- A hard-chromed rod, 24.8 mm in diameter, slides 80 mm through the steel cover of a hoist-driven cylinder. This part guides it.
- Datum: the cover's top face. The cover has a 30 mm hole and is 8 mm thick there.
- Above: a cap's edge comes within 19 mm of the axis.
- Below: at full stroke a stop ring with a 32 mm recess, 19 mm deep, closes against the cover's underside.
- Side load: up to 560 N, when a worker pulls the hanging lifter sideways with the rod fully out.
- About 200 slow strokes a day, greased, some dust. No air seal is needed here.
- It must not work out of the cover.
- 200 a year.

Slow strokes, grease and a chromed rod suit a plain phosphor bronze bearing. It is turned, with seat and bore in one chucking so that they are concentric.

The bore is 25 mm, which leaves 0.2 mm of play before pressing. The seat is 30.07 mm, a press fit in the 30 mm hole.

An 8 mm cover alone gives a short bearing. The bush runs 12 mm down from the cover's top, so 4 mm hangs below, inside the stop's 32 mm recess. With the 2 mm rim and its chamfers, about 13 mm bears: 560 / (25 x 13) = 1.7 MPa, a low pressure for bronze.

The 35 mm rim sets the depth and keeps the bush from being pushed down through the cover. It passes the cap with 1.5 mm to spare. Chamfers at both ends of the bore lead the rod in.

The part in build123d (millimetres):

```python
"""Guide bush."""

from build123d import *

EDGE = 0.5  # broken edge and lead-in
BUSH_RIM_D, BUSH_RIM_T = 35, 2
BUSH_D, BUSH_PRESS, BUSH_L = 30, 0.07, 12
ROD_D = 25


def half_section(*corners):
    """The half section of a round piece through its (radius, z) corners; a third number chamfers that corner."""
    points = []
    for before, corner, after in zip(corners[-1:] + corners[:-1], corners, corners[1:] + corners[:1]):
        here = Vector(corner[:2])
        points += [here + (Vector(other[:2]) - here).normalized() * corner[2] for other in (before, after)] if len(corner) > 2 else [here]
    with BuildSketch(Plane.XZ) as section:
        with BuildLine():
            Polyline(*points, close=True)
        make_face()
    return section.sketch


seat = (BUSH_D + BUSH_PRESS) / 2
with BuildPart() as part:
    revolve(half_section((ROD_D / 2, -BUSH_L, EDGE), (seat, -BUSH_L, EDGE), (seat, 0), (BUSH_RIM_D / 2, 0), (BUSH_RIM_D / 2, BUSH_RIM_T, EDGE), (ROD_D / 2, BUSH_RIM_T, EDGE)))

result = part.part
```
